- Lid over the electronics bay of a survey boat, and seat for its dome camera.
- Datum: the camera's axis on the centreline; y aft, heights from the lid's lower edge.
- Closes over an upstand that at the height of the lid's lower edge runs from y = -149 to 259, 408 long, about 251 wide near the front and 288 at the back. Its walls lean in 8.4 mm up to its top at 30. A 3 mm frame on it carries a 6 mm sponge seal, which stands up to 39 and wants to be squeezed to 37.
- Six M6 hand knobs at (±94, -115), (±112, 55) and (±119, 225). They screw into blind bushes 10 across, whose tops at 36.8 stop the lid; the seal closes round each bush.
- Camera: 0.45 kg, foot 120 across, three M4 screws on a 46 mm radius, one of them straight aft. Its cables need a 16 mm hole in the middle. A sponge ring under the foot, 104 inside and 120 outside, keeps water from these holes.
- Water jets, sun to 70 °C, knocks in hire use.
- 150 a year.

A shallow lid of this size at 150 a year suits vacuum forming: one tool, no weld, and ASA stands the sun. The finished wall averages 2 mm.

The lip is 420 long and 300 wide at the back, and its inside clears the upstand by about 4 mm. The skirt leans in 9 mm over 32 mm of height, so the part leaves its tool easily and sheds water outside the seal. A bevel leads to a flat ledge at 39 mm, whose underside at 37 presses the seal. The 7 mm knob holes are in this ledge, so the clamping force acts close to the seal.

Inside the ledge the middle rises another 8 mm. This step stiffens the thin sheet and gives the camera a level seat that drains. The camera's three 4.5 mm holes and its 16 mm cable hole are drilled there after forming.

The model, in CadQuery:

```python
"""Fore cover, drawn in its place on the boat: x to port, y aft from the bow, z up from the keel.

The brief's datum lies at y = 520, z = 296.
"""

import math
import cadquery as cq

COVER_WALL = 2
COVER_LIP_Z, COVER_LEDGE_Z, COVER_TOP_Z = 296, 335, 343
COVER_SKIRT, COVER_BEVEL, COVER_LEDGE, COVER_RISE = 9, 7, 50, 20  # runs inward from the lip
COVER_R, COVER_EDGE_R = 28, 4
FORE_COVER = ((50, 365), (131, 385), (150, 785))  # port corners of its lip
FORE_KNOBS = ((94, 405), (112, 575), (119, 745))  # the port knob of each pair
CAMERA_Y = 520
CAMERA_SCREW_R = 46
CAMERA_LEAD_D = 16
DRILL_DEPTH = 12


def sin(degrees):
    return math.sin(math.radians(degrees))


def cos(degrees):
    return math.cos(math.radians(degrees))


def tan(degrees):
    return math.tan(math.radians(degrees))


def slope(rise, run):
    return math.degrees(math.atan2(rise, run))


SIDES = (1, -1)  # port, starboard


def both_sides(points):
    return [(side * x, y) for x, y in points for side in SIDES]


def drawn_in(corners, inset):
    """An anticlockwise polygon with each side moved in by an inset."""
    corners = [cq.Vector(x, y, 0) for x, y in corners]
    ways = [(b - a).normalized() for a, b in zip(corners, [*corners[1:], corners[0]])]
    moved = []
    for k, corner in enumerate(corners):
        turn = ways[k - 1].cross(ways[k]).z
        moved.append(corner + (ways[k] - ways[k - 1]) * (inset / turn))
    return moved


def rounded(corners, radius, z=0):
    outline = cq.Wire.makePolygon([cq.Vector(p.x, p.y, z) for p in corners], close=True)
    return outline.fillet2D(radius, outline.Vertices())


def level(part, *heights):
    """The edges of a part that lie flat at any of those heights."""
    return part.edges().filter(
        lambda e: any(all(abs(e.positionAt(t).z - z) < 0.01 for t in (0, 0.5, 1)) for z in heights)
    )


def hatch(corners, inset, z=0, radius=None):
    """The outline of a cover, so far inside its lip."""
    ring = [*corners, *[(-x, y) for x, y in corners[::-1]]]
    return rounded(drawn_in(ring, inset), radius or COVER_R - inset, z)


def inward(profile, wall):
    """A profile of (inset, height) that climbs inward, moved into the material by a wall."""
    angles = [slope(b[1] - a[1], b[0] - a[0]) for a, b in zip(profile, profile[1:])]
    moved = [(profile[0][0] + wall / sin(angles[0]), profile[0][1])]
    for (inset, z), a, b in zip(profile[1:], angles, [*angles[1:], 0]):
        step = wall / cos((a - b) / 2)
        moved.append((inset + step * sin((a + b) / 2), z - step * cos((a + b) / 2)))
    return moved


def cover_body(corners, wall):
    """A cover as a solid: skirt, bevel, a ledge for the knobs and a raised middle."""
    edge = inward(
        (
            (0, COVER_LIP_Z),
            (COVER_SKIRT, COVER_LEDGE_Z - COVER_BEVEL),
            (COVER_SKIRT + COVER_BEVEL, COVER_LEDGE_Z),
        ),
        wall,
    )
    shift = wall * tan(slope(COVER_TOP_Z - COVER_LEDGE_Z, COVER_RISE) / 2)
    middle = (
        (COVER_LEDGE + shift, COVER_LEDGE_Z - wall, COVER_R),
        (COVER_LEDGE + COVER_RISE + shift, COVER_TOP_Z - wall, COVER_R - COVER_RISE),
    )
    body = cq.Workplane(obj=cq.Solid.makeLoft([hatch(corners, inset, z) for inset, z in edge], True))
    body = level(body, edge[1][1], edge[2][1]).fillet(COVER_EDGE_R - wall)
    body = body.union(
        cq.Workplane(obj=cq.Solid.makeLoft([hatch(corners, inset, z, radius) for inset, z, radius in middle], True))
    )
    return level(body, COVER_TOP_Z - wall).fillet(3 * COVER_EDGE_R - wall)


knob_holes = (
    cq.Workplane("XY", origin=(0, 0, COVER_LEDGE_Z))
    .pushPoints(both_sides(FORE_KNOBS))
    .circle(7 / 2)
    .extrude(DRILL_DEPTH / 2, both=True)
)
camera_seat = cq.Workplane("XY", origin=(0, CAMERA_Y, COVER_TOP_Z))
camera_holes = camera_seat.polarArray(CAMERA_SCREW_R, 90, 360, 3).circle(4.5 / 2).extrude(DRILL_DEPTH / 2, both=True)
camera_lead = (
    cq.Workplane("XY", origin=(0, CAMERA_Y, COVER_TOP_Z))
    .circle(CAMERA_LEAD_D / 2)
    .extrude(DRILL_DEPTH / 2, both=True)
)

result = (
    cover_body(FORE_COVER, 0)
    .cut(cover_body(FORE_COVER, COVER_WALL))
    .cut(knob_holes)
    .cut(camera_holes)
    .cut(camera_lead)
)
```
